The electronics in our robot's large joints sit under a cap that service people take off now and then. I need the seal beneath it, to IP54, for 4,500 joints a year.

The housing is a round barrel, 119 mm outside and at most 111.6 inside, cut off by a plane at 15° to square. Measured from the barrel's axis, the cap's seat faces this rim from about 57 to 60 mm radius. The cap rests on posts, which hold the two faces 2 mm apart whatever the screws do. Both faces are castings with a powder coat, so expect some unevenness. Shop air, dust and splashes.

Two coated castings call for something soft. I choose closed-cell foam, 3 mm thick: in the 2 mm gap it is squeezed by a third, which takes up uneven faces without loading the cap. The posts set that squeeze, so overtightened screws can't crush it.

A slanted cut through a round barrel is an ellipse, and it lies flat. The gasket is therefore a plain flat ring, cut from sheet with a steel-rule die. Its outside is 119 mm one way and 119 / cos 15° = 123.2 the other, level with the barrel. It is 3.1 mm wide at the narrow axis, so its inner edge, at 56.4 mm radius, stays on the rim and doesn't hang into the housing.

The model, in build123d:

```python
"""Large cap gasket."""

import math
from types import SimpleNamespace as Sizes
from build123d import *

SHOULDER_HEIGHT = 121.5
SHOULDER_STEP = 140.5
UPPER_ARM = 408
ELBOW_STEP = 121.5
FOREARM = 376
POSE = (129.5, 16, -106.5, 105, 98.5, -103)  # J1 to J6, from the upright pose
FLOAT = 0.5  # each way, for the inner ring of the wire tube's bearing
DRAW = 0.3  # under the front ring and the bearing cover, so that their screws clamp the reducer and the bearing
SNAP_RING = {  # type SW, without lugs
    17: Sizes(t=1.2, groove=16.4, wide=1.75, gap=2),
    30: Sizes(t=1.5, groove=29.2, wide=2.3, gap=3),
}
SLANT = 15  # of the rim under the cap
RING_SHOWN = 4  # black ring between the spanner gap and the housing
RELIEF = 0.2  # of an output flange's middle and of the tube flange in it, so that the coupling bears round its screws alone
LIP_WALL = 2
GASKET = 3
BOARD_T = 1.6
LARGE = Sizes(
    name="Large", barrel=59.5, neck=58, wall=4, room=54.9, blend=3, rim=49, rim_r=59.5, arch=(-60, -28),
    face=-79.5, port=61, lip=5, plate=6, gap=6, hub=9,
    coupling=Sizes(r=49, d=5, length=14, washer=(9, 1), eye=10, boss=4.2, clock=3, clock_at=3.5),
    ribs=Sizes(inner=17, middle=41, t=3, corner=1.8, last_spoke=45, floor=22, front_pins=[(45, 51, 2.9, 8)], rear_pins=[(42, 43, 4.6, 14), (45, 51.5, 3.6, 10), (35, 49, 2.9, 8.5)]),
    gear=Sizes(size=25, ratio=121, r=55, pitch=31.75, spline_r=42.5, spline=10, pilot=35, race=44, roller=5, bearing=19.5, brim=3.5, brim_r=45,
               bolt_r=51, bolts=12, d=4, length=40, out_r=38.5, out_angles=[22.5 * k + 11.25 for k in range(16)], out_length=20, cam=12),
    motor=Sizes(r=35, stack=25, turns=5, gap_r=25.5, bore=20, rim=2, at=-13),
    shaft=Sizes(end=25, journal=30, bore=17, key=(3, 10, 1.8), flat=1),
    bearing=(30, 42, 7), preload=(35, 41.6, 0.5, 2), carrier=6, cover=Sizes(r=33.5, bore=19.2, t=2.5, screw_r=29, screw=3, length=8),
    seals=Sizes(output=(85, 92, 4), motor=(30, 37, 4), nose=(25, 32, 4)),
    tube=Sizes(d=15.875, end=15, bore=12.5, flange=23, t=2.5, screw_r=19, screw=3, length=8, bearing=(15, 21, 4)),
    deck=30, rear=Sizes(r=54, t=8, flat=45, screw_r=49, screw=4, length=16, boss=(27, 3), angles=(35, 105, 165, 195, 285, 325), slot_r=31.5, slot_w=12, slot_at=180, slot_span=48),
    brake=Sizes(tip=20.5, plates=34, spring=(33, 0.46, 6), guide=(8, 8), over_guide=2.5, at=75),
    solenoid=Sizes(long=20, wide=16, high=15, coil=12.4, pin=5, stroke=2, core=10, spring=(1.7, 2.1, 6), holes=((5, 5.5), (15, -5.5))),
    dowels=Sizes(r=49, angles=(120, 255), length=30),
    posts=Sizes(r=47, angles=(45, 135, 225, 315), d=4, lower=20, upper=15, stud=6, socket=8, screw=8),
    board=54, window=20,
    sockets=Sizes(port_power=(29, -2, 0), tube_power=(-9, 32, 286), port_bus=(38, 14, 0), tube_bus=(4, 28, 90), motor=(-35, -16.5, 90), hall=(-39, 22, 180), brake=(-9, 45, 90)),
    leads=Sizes(r=30, motor_at=186, hall_at=162, pitch=2.8, motor=68, hall=66, brake=45, tube=145, tube_power=31, tube_bus=39, port_power=38, port_bus=50),
    cap=Sizes(top=84, seat=3, well=4.75),
)
SMALL = Sizes(
    name="Small", barrel=39, neck=37.5, wall=3, room=35.8, blend=3.5, rim=31, rim_r=39.5, arch=(-42, -26),
    face=-60.5, port=42, lip=4, plate=5, gap=5, hub=8.5,
    coupling=Sizes(r=31, d=3, length=10, washer=(6, 0.5), eye=7, boss=3.2, clock=2.5, clock_at=2.5),
    ribs=Sizes(inner=10.5, middle=25.5, t=2, corner=1, last_spoke=67.5, floor=14, front_pins=[(54, 30.8, 5.4, 5.5)], rear_pins=[]),
    gear=Sizes(size=14, ratio=101, r=35, pitch=17.8, spline_r=25, spline=6, pilot=19.3, race=26.8, roller=3.5, bearing=14, brim=2.5, brim_r=28,
               bolt_r=32, bolts=8, d=3, length=30, out_r=22, out_angles=[90 * k + a for k in range(4) for a in (30, 60)], out_length=16, cam=9),
    motor=Sizes(r=25, stack=14, turns=4, gap_r=17.5, bore=13, rim=1.6, at=-11),
    shaft=Sizes(end=15, journal=17, bore=10.3, key=(2, 8, 1.2), flat=0.5),
    bearing=(17, 26, 5), preload=(21.4, 25.6, 0.3, 1.4), carrier=5, cover=Sizes(r=23.5, bore=11.6, t=2, screw_r=20, screw=2, length=6),
    seals=Sizes(output=(50, 56, 3), motor=(17, 23, 3), nose=(15, 19, 3)),
    tube=Sizes(d=9.525, end=8, bore=6.2, flange=14, t=2, screw_r=11.3, screw=2, length=6, bearing=(8, 12, 3.5)),
    deck=19, rear=Sizes(r=34, t=7, flat=28, screw_r=30, screw=3, length=12, boss=(21, 0), angles=(35, 157.5, 202.5, 325), slot_r=20.2, slot_w=8, slot_at=180, slot_span=50),
    brake=Sizes(tip=13.3, plates=21, spring=(19.5, 0.22, 4.5), guide=(7, 5), over_guide=1.5, at=105),
    solenoid=Sizes(long=14, wide=12, high=12, coil=9.4, pin=5, stroke=1.6, core=7, spring=(1.7, 2.1, 4.5), holes=((3.5, 4.4), (10.5, -4.4))),
    dowels=Sizes(r=29.5, angles=(79, 252), length=24),
    posts=Sizes(r=30, angles=(60, 180, 300), d=3, lower=15, upper=12, stud=6, socket=6, screw=6),
    board=34, window=14,
    sockets=Sizes(port_power=(22, -13.5, 90), tube_power=(-18, 20.5, 311), port_bus=(23.5, 10, 0), tube_bus=(-2, 21, 90), motor=(-17, -18, 145), hall=(-23, 11, 180), brake=(-7, 25, 90)),
    leads=Sizes(r=20.5, motor_at=197, hall_at=163, pitch=1.6, motor=45, hall=47, brake=30, tube=111, tube_power=26, tube_bus=33, port_power=40, port_bus=45),
    cap=Sizes(top=61, seat=2, well=3.6),
)
BRAKE = Sizes(teeth=3, free=80, t=1.9, lining=0.8, plate=0.91, turns=5, clear=0.4, nose=0.5, floor=2, frame=1.2, collar=(3, 2))  # free: degrees through which the pin may drop between two teeth
ENCODER = Sizes(output=14.5, output_read=11.24, output_gap=1.3, motor=(15.5, 19), motor_read=17.19, motor_gap=1.5, t=1.7, hub=3.2, screw=(2, 3), angles=(135, 225))  # gaps: under the board
SEAM = Sizes(step=1, t=0.9, grip=0.3, belly=0.6, clear=0.3, split=1.2, stretch=0.4, squeeze=0.2, band=1.7, foot=1.3, lip=(1.2, 1), tip=0.4)  # the ring and the band's lips
CARRIER_PILOT = 3
for m in (LARGE, SMALL):  # the stack along a module's axis, from the output face to the cap
    m.spigot = m.neck - LIP_WALL
    m.grip = m.plate + m.coupling.washer[1]
    m.ring = m.face + m.plate + m.gap
    m.end = m.ring + RING_SHOWN
    m.seam = m.plate + m.gap + SEAM.step - m.lip  # width of the groove between a port's lip and the shoulder opposite
    m.tube_face = m.face + RELIEF
    m.tube_seat = m.tube_face + m.tube.t
    m.spline = m.face + m.hub
    m.inner = m.spline + m.gear.spline
    m.outer = m.inner + 1
    m.brim = m.outer + m.gear.bearing
    m.front = m.brim + m.gear.brim
    m.seat = m.front + m.carrier
    m.sunk = m.gear.d + 0.2
    m.gear.angles = [(k + 0.5) * 360 / m.gear.bolts for k in range(m.gear.bolts)]
    m.cam = m.spline + 1.5
    m.key_at = m.cam + m.gear.cam / 2
    m.nose_seal = m.spline - 1.5 - m.seals.nose[2]
    m.nose = m.nose_seal - 0.3
    m.front_bearing = m.seat - 2.5 - m.bearing[2]
    m.snap_ring = m.front_bearing - SNAP_RING[m.shaft.journal].t
    m.motor_seal = m.snap_ring - 1 - m.seals.motor[2]
    m.pilot = m.seat + CARRIER_PILOT
    m.cover_top = m.pilot + DRAW + m.cover.t
    m.stator_top = m.motor.at + m.motor.stack
    m.top = m.deck + m.rear.t
    m.pin = m.deck + BRAKE.floor + m.solenoid.high / 2
    m.wheel = m.pin - BRAKE.t / 2
    m.linings = (m.wheel - BRAKE.lining, m.wheel + BRAKE.t)
    m.plates = (m.linings[0] - BRAKE.plate, m.linings[1] + BRAKE.lining)
    m.wheel_clip = m.plates[1] + BRAKE.plate
    m.spring = m.plates[0] - m.brake.spring[2]
    m.rear_bearing = m.spring - m.bearing[2]
    m.brake.root = m.brake.tip - m.solenoid.stroke
    m.chamber = m.brake.tip + BRAKE.clear + BRAKE.nose  # radius of the wall round the brake wheel
    m.wall_top = m.pin + m.brake.guide[0] / 2 + m.brake.over_guide
    m.board_at = m.top + m.posts.lower
    m.track = m.board_at - ENCODER.output_gap
    m.output_hub = m.track - ENCODER.t - ENCODER.hub
    m.tail = m.output_hub - FLOAT
    m.motor_hub = m.tail - ENCODER.hub
    m.flat_from = m.plates[0] - 1.5
    m.tube_shoulder = m.tail - m.tube.bearing[2] - FLOAT
    m.post_top = m.board_at + BOARD_T + m.posts.upper
PLATE = Sizes(t=9.53, wide=345, front=98, centre=45, edge=0.5, hole=9, sink=18.5, hole_r=70, hole_angles=(25, 90, 155, 205, 270, 335))  # let into the table top
CUT = Mode.SUBTRACT


def port_plane(m):
    """The side port's face; its x points to the cap."""
    return Plane((m.port, 0, 0), x_dir=(0, 0, 1), z_dir=(1, 0, 0))


def gasket_radii(m):
    return m.barrel, m.barrel - 3.1


def port_of(module, m):
    return module * port_plane(m).location


def on_output(output, m):
    """The module whose side port is screwed to this output flange."""
    return output * Pos(0, 0, m.face) * port_plane(m).location.inverse()


BASE = Pos(0, 0, PLATE.t)
OUT1 = BASE * Pos(0, 0, SHOULDER_HEIGHT) * Rot(0, 0, 90)
J1 = OUT1 * Rot(0, 0, POSE[0])
OUT2 = port_of(J1, LARGE) * Pos(0, 0, SHOULDER_STEP - LARGE.port)
J2 = OUT2 * Rot(0, 0, POSE[1])
J3 = J2 * Pos(UPPER_ARM, 0, 0) * Rot(0, 0, 180)
OUT3 = J3 * Rot(0, 0, 180 + POSE[2])
J4 = OUT3 * Pos(FOREARM, 0, -ELBOW_STEP) * Rot(0, 180, 0)
OUT4 = J4 * Rot(0, 0, POSE[3])
J5 = on_output(OUT4, SMALL)
OUT5 = J5 * Rot(0, 0, POSE[4])
J6 = on_output(OUT5, SMALL)
OUT6 = J6 * Rot(0, 0, POSE[5])
HOUSINGS, OUTPUTS = [J1, J2, J3, J4, J5, J6], [OUT1, OUT2, OUT3, OUT4, OUT5, OUT6]
COLLARS = [port_of(J2, LARGE), port_of(J3, LARGE)]
FITTING_AT = port_of(J4, SMALL)
LARGE.housings, LARGE.outputs, SMALL.housings, SMALL.outputs = HOUSINGS[:3], OUTPUTS[:3], HOUSINGS[3:], OUTPUTS[3:]
LARGE.seams = [out * Pos(0, 0, LARGE.face) for out in LARGE.outputs] + COLLARS
SMALL.seams = [out * Pos(0, 0, SMALL.face) for out in SMALL.outputs] + [FITTING_AT]
L = LARGE
m = L

with BuildPart() as gasket:
    with BuildSketch():
        for r, mode in zip(gasket_radii(m), (Mode.ADD, CUT)):
            Ellipse(r / math.cos(math.radians(SLANT)), r, mode=mode)
    extrude(amount=GASKET)

result = gasket.part
```
